- The lowest, visible ring of a waiter robot's skirt. Origin on the floor, on the robot's axis; y points rearward. Mopped tiles, knocks from shoes; 120 a year.
- Top: fixed for good under a skirt at z = 205 mm, whose hem is a squarish oval, 638 × 628.
- It is lowered over a round chassis of 282 radius, with corners out to 294 near (±152, -252) and (±137, 260). The chassis ends in a deck at z = 190; gear on that deck stands up through the band's top, out to 248 radius.
- Six castors swivel inside it, about (±120, -220), (±217, 115) and (±105, 228). Their wheels, 50 high, sweep a radius of 48.5 there.
- Four upright 18 mm dowels at 268 radius, on the diagonals, guide its top with 2 mm of play. Two 20 mm cable grommets pass at (0, ±294).
- Three distance sensors with 18 mm bodies look ahead at z = 55, at 0 and ±17° in plan, tilted up 15° from square to the wall. The wall leans, so that is 10 to 12° above level.
- A charging socket needs a 16.2 mm hole and a flat seat at the rear, z = 120.
- It must clear the floor by at least 15.

A ring over 600 mm wide at 120 a year doesn't justify an injection tool. It is roto-moulded in PA6 as a closed drum with 3 mm walls, then routed open at top and bottom, drilled and painted.

Routing leaves useful rims. At the top a flange remains outside a 252 mm radius; it takes the glue, the 22 mm dowel holes and the grommets. At the bottom the opening is 584 × 610 mm with 290 mm corners. That passes the chassis with about 10 mm to spare, but castors that point outward with only 4.4, of which the dowels' play can take 2. It leaves a narrow inturned lip that stiffens the edge.

The band stops 20 mm above the floor and its width tucks in from 638 to 604 mm there, away from shoes. Front and rear draw in by 4 mm at most, so shoes still reach them. A sensor tilted 15° through a 3 mm wall needs 18 / cos 15° + 3 × tan 15° = 19.4 mm, so its hole is 20. The rear is moulded flat at y = 316 for the socket.

CAD program (CadQuery, mm):

```python
"""Base band."""

import math
import cadquery as cq

WALL = 3
EDGE = 6  # radius of moulded edges
FLOOR_GAP = 20
HEM = 205
BAND_ROWS = [(FLOOR_GAP, 302, -314, 314, 2.1), (110, 314, -318, 318, 2.2), (HEM, 319, -314, 314, 2.3)]
BAND_FOOT = (584, 610, 290)
BAND_FLANGE_R = 252
HEM_SCREW_R = 268
HEM_PLAY = 2
HEM_DOWEL_D = 18
HEM_HOLE_D = HEM_DOWEL_D + 2 * HEM_PLAY
HEM_SCREWS = [(HEM_SCREW_R * math.cos(math.radians(a)), HEM_SCREW_R * math.sin(math.radians(a))) for a in (45, 135, 225, 315)]
HEM_GROMMETS, HEM_GROMMET = [(0, -294), (0, 294)], (20, 2 * WALL)  # the band's leads and their plugs pass both flanges here
SOCKET_Y, SOCKET_Z = 316, 120  # flat for the charging socket
SOCKET_HOLE = 16.2  # GX16 panel hole
SONAR_ANGLES = (17, 0, -17)
SONAR_Z = 55
SONAR_HOLE_D = 20


def faired(rows):
    """A smooth skin through the rows: gives the point at a share of its length and an angle round it."""
    steps = [math.hypot(b[0] - a[0], max(abs(v - u) for u, v in zip(a[1:4], b[1:4]))) for a, b in zip(rows, rows[1:])]
    at = [sum(steps[:k]) for k in range(len(rows))]
    rates = [[(v - u) / h for u, v in zip(a, b)] for a, b, h in zip(rows, rows[1:], steps)]
    slopes = [[(p * k + q * h) / (h + k) for p, q in zip(a, b)] for a, b, h, k in zip(rates, rates[1:], steps, steps[1:])]
    slopes = [[2 * r - s for r, s in zip(rates[0], slopes[0])], *slopes, [2 * r - s for r, s in zip(rates[-1], slopes[-1])]]

    def point(share, angle):
        k = sum(share * at[-1] >= a for a in at[1:-1])
        h, t = steps[k], (share * at[-1] - at[k]) / steps[k]
        z, half, front, back, n = ((1 + 2 * t) * (1 - t) ** 2 * a + t * (1 - t) ** 2 * h * p + t * t * (3 - 2 * t) * b + t * t * (t - 1) * h * q
                                   for a, b, p, q in zip(rows[k], rows[k + 1], slopes[k], slopes[k + 1]))
        c, s = math.cos(angle), math.sin(angle)
        full = (abs(c) ** n + abs(s) ** n) ** (-1 / n)
        return cq.Vector(half * full * c, (back + front) / 2 + (back - front) / 2 * full * s, z)

    return point


def skin_at(point, z, angle, depth=0, share=0.5):
    """The point at height z that lies depth under a faired skin."""
    def under(s):
        out = (point(s, angle + 1e-3) - point(s, angle - 1e-3)).cross(point(s + 1e-3, angle) - point(s - 1e-3, angle)).normalized()
        return point(s, angle) - out * depth

    last, spot = (share - 0.02, under(share - 0.02).z), under(share)
    while abs(spot.z - z) > 1e-3:
        last, share = (share, spot.z), share + (z - spot.z) * (share - last[0]) / (spot.z - last[1])
        spot = under(share)
    return cq.Vector(spot.x, spot.y, z)


def lofted(rows, depth, count):
    """The solid through the rows, or the room that lies depth under its skin."""
    point, low, high, rings = faired(rows), rows[0][0], rows[-1][0], []
    for share in (k / (count - 1) for k in range(count)):
        z = low + depth + (point(share, 0).z - low) * (1 - 2 * depth / (high - low))
        ring = [skin_at(point, z, math.tau * (j + 1.5) / 28, depth, share) for j in range(28)]
        rings.append(cq.Wire.assembleEdges([cq.Edge.makeSpline(ring, periodic=True, parameters=list(range(29)))]))
    return cq.Workplane(obj=cq.Solid.makeLoft(rings))


def band_body(depth=0):
    behind = cq.Workplane("XZ", origin=(0, SOCKET_Y - depth, 0)).rect(1000, 1000).extrude(-100)
    return lofted(BAND_ROWS, depth, 6).faces("|Z").edges().fillet(EDGE - depth).cut(behind)


def on_skin(body, start, way):
    """Where a line from inside leaves a body, facing out of it."""
    point = cq.Edge.makeLine(start, start + way * 1000).intersect(body).Edges()[0].endPoint()
    spot = cq.Vertex.makeVertex(*point.toTuple())
    face = min(body.Faces(), key=lambda f: f.distance(spot))
    return cq.Plane(point, normal=face.normalAt(point))


HOLE_LEAD = 4  # a drill starts this far above the skin


def drills(place, d, points=((0, 0),)):
    through = WALL + 2
    return cq.Workplane(place).workplane(offset=HOLE_LEAD).pushPoints(list(points)).circle(d / 2).extrude(-(through + HOLE_LEAD))


# A closed moulding with its round holes.
body = band_body()
band = body.cut(band_body(WALL))
for a in SONAR_ANGLES:
    way = cq.Vector(math.sin(math.radians(a)), -math.cos(math.radians(a)), 0)
    band = band.cut(drills(on_skin(body.val(), cq.Vector(0, 0, SONAR_Z), way), SONAR_HOLE_D))
hem = cq.Plane((0, 0, HEM))
band = (
    band.cut(drills(cq.Plane((0, SOCKET_Y, SOCKET_Z), normal=(0, 1, 0)), SOCKET_HOLE))
    .cut(drills(hem, HEM_HOLE_D, HEM_SCREWS))
    .cut(drills(hem, HEM_GROMMET[0], HEM_GROMMETS))
)

width, length, radius = BAND_FOOT
foot = (
    cq.Workplane("XY", origin=(0, 0, FLOOR_GAP))
    .placeSketch(cq.Sketch().rect(width, length).vertices().fillet(radius))
    .extrude(2 * WALL, both=True)
)
flange = cq.Workplane("XY", origin=(0, 0, HEM)).circle(BAND_FLANGE_R).extrude(2 * WALL, both=True)

result = band.cut(foot).cut(flange)
```
